- A black side panel for a child's fingers on the handle of a remote control, one of this hand per set: 200,000 a year.
- Datum: handle's centre line x = 0 and the seam of its two shells, z = 0; y to the front.
- The window it fills spans both shells, y -37.8 to 2.8. Above the seam its inner edge runs from x 11.8 at the front, by x 8.7 at y -13, to x 19.3 at the tail, with rounded corners. Below, it runs from x 16.7 to 18.2 at the seam. From there down it leans 3° outward, and the window's two ends lean 3° toward each other.
- The outside must continue the shells' surface, which is 48 wide at most.
- Beyond each end of the window, at y -40 and y 5, both shells have a rib inside. The upper one has a slot 1.5 wide at x 16.2, reaching z 3.6.
- It is squeezed and rubbed daily. No edge may give a fingernail hold, so gaps stay under 0.5.

Since the window crosses the seam, closing the shells can lock the panel in. A tongue at each end, 1.2 mm thick and 3.4 mm high, runs 3.7 mm past the window into the slotted rib, and the lower shell's rib shuts it from below. No screw or cement is needed.

The panel is ABS, a 1.5 mm shell cut from the handle's own form so that its skin runs on from both neighbours. Its edges stay 0.3 mm off the window at the seam and below it, and about 0.17 mm at the top of the handle, where the upper shell's draft narrows the window. It wraps from the top of the handle round to the underside, so it can't draw up or down like the shells; it draws sideways, with the parting along its own surface.

The tongues sit well inside the curved skin, so short stems 3.7 mm high join them to it. At 3.2 mm, each tongue would stand up to 0.22 mm past its stem above and below, a ledge that would catch on the mould's core. Outside, four slanted grooves, 1.2 mm wide and 0.5 mm deep, give the fingers a hold. They are shallow enough to leave 1 mm of wall.

The model, in CadQuery:

```python
"""Right grip. Here the seam lies at z = 19.5, not at z = 0."""

import math
import cadquery as cq

TOP = 1
BOTTOM = -1


def both(half):
    """A closed outline from its right half, bottom to top."""
    return half + [(-x, y) for x, y in reversed(half) if x]


def sin(angle):
    return math.sin(math.radians(angle))


def cos(angle):
    return math.cos(math.radians(angle))


def tan(angle):
    return math.tan(math.radians(angle))


WALL = 1.5
RIB = 1.2
DRAFT = 0.6
SKIN_DRAFT = 2
SHUT_OFF = 3
RELIEF = 0.5
LOFT_ANGLES = (0, 6, 13, 21, 29, 37, 45, 53, 61, 69, 76, 82, 87)  # of the sections, from outline to summit
SEAM_Z = 19.5
HANDLE_OUTLINE = both([(0, -52), (12, -50.5), (20.5, -44), (24, -30), (23, -15), (20.7, 0), (19, 13), (12, 22), (0, 24)])
HANDLE_SUMMIT = (0, -18)
HANDLE = (12.5, 2.8)  # height, fullness
HANDLE_BACK = (18.6, 4)
GRIP_ENDS, GRIP_TAB_X, GRIP_TAB_Z = (-37.5, 2.5), 15.6, (SEAM_Z + 0.1, 23)
GRIP_TOP = [(12, GRIP_ENDS[1]), (7.3, -13), (19.5, GRIP_ENDS[0])]
GRIP_BOTTOM = [(17, GRIP_ENDS[1]), (18.5, GRIP_ENDS[0])]
GRIP_SPAN = [(5, y) for y in GRIP_ENDS[::-1]]
GRIP_RIBS = [-5 - 6 * k for k in range(4)]


def pillow(side, inset=0, past=0):
    """Half of the handle, lofted from its outline to its summit. inset moves its skin inward; past carries it beyond the parting."""
    high, n = HANDLE if side == TOP else HANDLE_BACK
    high -= inset
    summit = cq.Vector(*HANDLE_SUMMIT, 0)
    points = [cq.Vector(x, y, 0) for x, y in HANDLE_OUTLINE]
    count = 2 * len(points)
    half = count // 2

    way = (points[1] - points[0]).normalized() + (points[0] - points[-1]).normalized()
    rim = cq.Edge.makeSpline(points + points[:1], tangents=[way.normalized()] * 2, scale=False)
    rays = []
    for k in range(count):
        p, t = rim.positionAt(k / count), rim.tangentAt(k / count)
        rays.append(p + cq.Vector(-t.y, t.x, 0).normalized() * inset - summit)

    sections = []
    for angle in LOFT_ANGLES:
        size = (cos(angle) ** n + sin(angle) ** n) ** (1 / n)
        out = cos(angle) / size
        up = 1 if angle == LOFT_ANGLES[-1] else sin(angle) / size
        middle = summit + cq.Vector(0, 0, SEAM_Z + side * (up * (high + past) - past))
        ring = [middle + ray * (out * (1 - tan(SKIN_DRAFT) * up * high / ray.Length)) for ray in rays]
        ways = [((ring[k + 1] - ring[k - 1]) * 8 - (ring[k + 2] - ring[k - 2])) * (1 / 12) for k in (0, half)]
        arcs = (ring[:half + 1], ways), (ring[half:] + ring[:1], ways[::-1])
        sections.append(
            cq.Wire.assembleEdges(
                [
                    cq.Edge.makeSpline(arc, tangents=ends, parameters=list(range(half + 1)), scale=False)
                    for arc, ends in arcs
                ]
            )
        )
    return cq.Workplane(obj=cq.Solid.makeLoft(sections))


def window_corners(points):
    """A closed outline of what lies outside a grip's inner edge; its two ends lean for draft."""
    corners = [(40, GRIP_ENDS[1]), *points, (40, GRIP_ENDS[0])]
    corners = [(x, y + (y in GRIP_ENDS) * math.copysign(tan(SHUT_OFF), y) * (20 - x)) for x, y in corners]
    return corners + corners[:1]


def grip_window(side):
    """What lies outside a grip's inner edge, on that side of the seam; under the seam all its edges lean."""
    if side == BOTTOM:
        profile = cq.Sketch().polygon(window_corners(GRIP_BOTTOM)).vertices("not >X").fillet(1.5).reset()
        return cq.Workplane("XY", origin=(0, 0, SEAM_Z)).placeSketch(profile).extrude(-SEAM_Z, taper=SHUT_OFF)
    profile = (
        cq.Sketch()
        .polygon(window_corners(GRIP_TOP))
        .vertices("<X").fillet(22).reset()
        .vertices(">Y").fillet(6).reset()
        .vertices("<Y").fillet(2).reset()
    )
    return cq.Workplane("XY", origin=(0, 0, SEAM_Z - 0.8)).placeSketch(profile).extrude(25.8)


def grip_body(side):
    """That half of the handle, with the grip's grooves."""
    body = pillow(side)
    core = pillow(side, RELIEF, 0.6)
    for y in GRIP_RIBS:
        points = [(y + w - 0.35 * z, SEAM_Z + z) for w, z in ((-0.6, -8), (0.6, -8), (0.6, 13), (-0.6, 13))]
        groove = cq.Workplane("YZ", origin=(12, 0, 0)).polyline(points).close().extrude(18)
        body = body.cut(groove.cut(core))
    return body


def grip_tongues():
    grow = 2 * RIB * tan(SHUT_OFF)
    z0, z1 = GRIP_TAB_Z
    return (
        cq.Workplane("YZ", origin=(GRIP_TAB_X, 0, 0))
        .pushPoints([(y + 1.5 * way, (z0 + z1) / 2) for y, way in zip(GRIP_ENDS, (-1, 1))])
        .rect(5 + grow, z1 - z0 + grow)
        .extrude(RIB, taper=SHUT_OFF)
    )


def grip_stem(y, wall):  # from the wall to the tongue, and higher than this, so that no ledge catches on the core
    span = (
        cq.Workplane("XY", origin=(0, 0, SEAM_Z - 0.8))
        .polyline(window_corners(GRIP_SPAN)[:-1])
        .close()
        .extrude(25.8)
    )
    return (
        cq.Workplane("YZ", origin=(wall, y, SEAM_Z + 1.8))
        .rect(2 * WALL, 3.7)
        .extrude(GRIP_TAB_X + 0.1 - wall, taper=DRAFT)
        .intersect(span)
    )


def grip_room():
    return pillow(TOP, WALL).union(pillow(BOTTOM, WALL))


def make_right_grip():
    grip = grip_body(TOP).intersect(grip_window(TOP))
    grip = grip.union(grip_body(BOTTOM).intersect(grip_window(BOTTOM)))
    grip = grip.cut(grip_room())
    for y, wall in zip(GRIP_ENDS, (22, 19.8)):
        grip = grip.union(grip_stem(y, wall))
    return grip.union(grip_tongues())


result = make_right_grip()
```
